- Left wall of an open bookcase that stands on a desk. It carries two shelves with 25 kg of books each.
- Datum: the bookcase's front face and the top of its base board. The case is 238 deep and 836 high.
- A front upright covers the wall's front edge, 15 behind the face, and laps its inner face as far as 25.
- The top board is 18 thick, flush with the upper end, and reaches 6 into the wall.
- The back is 6 thick, starts 226 behind the face, and reaches 5.8 in.
- The base is held by 8 × 30 dowels, 45, 120 and 195 behind the face.
- Each shelf end lies on two 5 × 20 pins, 55 and 195 behind the face. The pins' centres are 264.5 and 531.5 up, and owners want to move the shelves a little.
- Heated homes; 150 a year.

Top and back are glued across this wall, so it must not swell over its 223 mm of depth. I use 18 mm veneered plywood. Its raw front edge disappears behind the upright.

The housing for the top and the groove for the back are both 6 mm deep, a third of the thickness. The groove is 6.2 wide, for glue, and leaves 5.8 mm of wood behind it.

Each pin carries about 250 / 4 = 62 N. Its hole is 5.1 across and 10 deep, so half the pin is held and 8 mm of wood remains outside. I drill three holes for each pin, 32 mm apart, which lets a shelf go one step up or down. That makes twelve holes.

All of this is on the inner face, so the panel is cut in one setting. Only the three dowel holes in the foot, 18 deep, need a jig.

CAD program (FreeCAD, mm):

```python
"""Bookcase side left."""

import FreeCAD as App
import Part
from FreeCAD import Vector

PANEL = 18
PLY = 6
HOUSING, PLAY = 6, 0.2  # depth of a housing, and its room for glue
DOWEL_D, DOWEL_L = 8, 30
DOWEL_ROOM = 3  # for glue and the drill's point
DOWEL_HOLE = DOWEL_L / 2 + DOWEL_ROOM
STILE_FACE = 15
DEPTH = 440
BACK_Y = DEPTH - 2 * PLY  # the backs stand in grooves
BOOK_Y = 202
BOOK_H = 836
BOOK_D = DEPTH - BOOK_Y
BOOK_BACK = BACK_Y - BOOK_Y
SHELVES = (263, 530)
PIN_SINK = 4
PIN_D, PIN_HOLE, PIN_L, PIN_PITCH, PIN_ROWS = 5, 5.1, 20, 32, (55, 195)  # 5 mm shelf pins at the standard 32 mm pitch
BOOK_DOWELS = (45, 120, 195)


def make_bookcase_side_right():
    housing = Part.makeBox(HOUSING, BOOK_D, PANEL, Vector(0, 0, BOOK_H - PANEL))
    groove = Part.makeBox(HOUSING, PLY + PLAY, BOOK_H, Vector(0, BOOK_BACK, 0))
    pin_holes = [
        Part.makeCylinder(
            PIN_HOLE / 2,
            PIN_L / 2,
            Vector(0, y, z + PIN_SINK - PIN_D / 2 + i * PIN_PITCH),
            Vector(1, 0, 0),
        )
        for y in PIN_ROWS
        for z in SHELVES
        for i in (-1, 0, 1)
    ]
    dowel_holes = [
        Part.makeCylinder(DOWEL_D / 2, DOWEL_HOLE, Vector(PANEL / 2, y, 0))
        for y in BOOK_DOWELS
    ]
    side = Part.makeBox(PANEL, BOOK_D - STILE_FACE, BOOK_H, Vector(0, STILE_FACE, 0))
    return side.cut([housing, groove] + pin_holes + dowel_holes).removeSplitter()


result = make_bookcase_side_right().mirror(Vector(0, 0, 0), Vector(1, 0, 0))
Part.show(result)
```
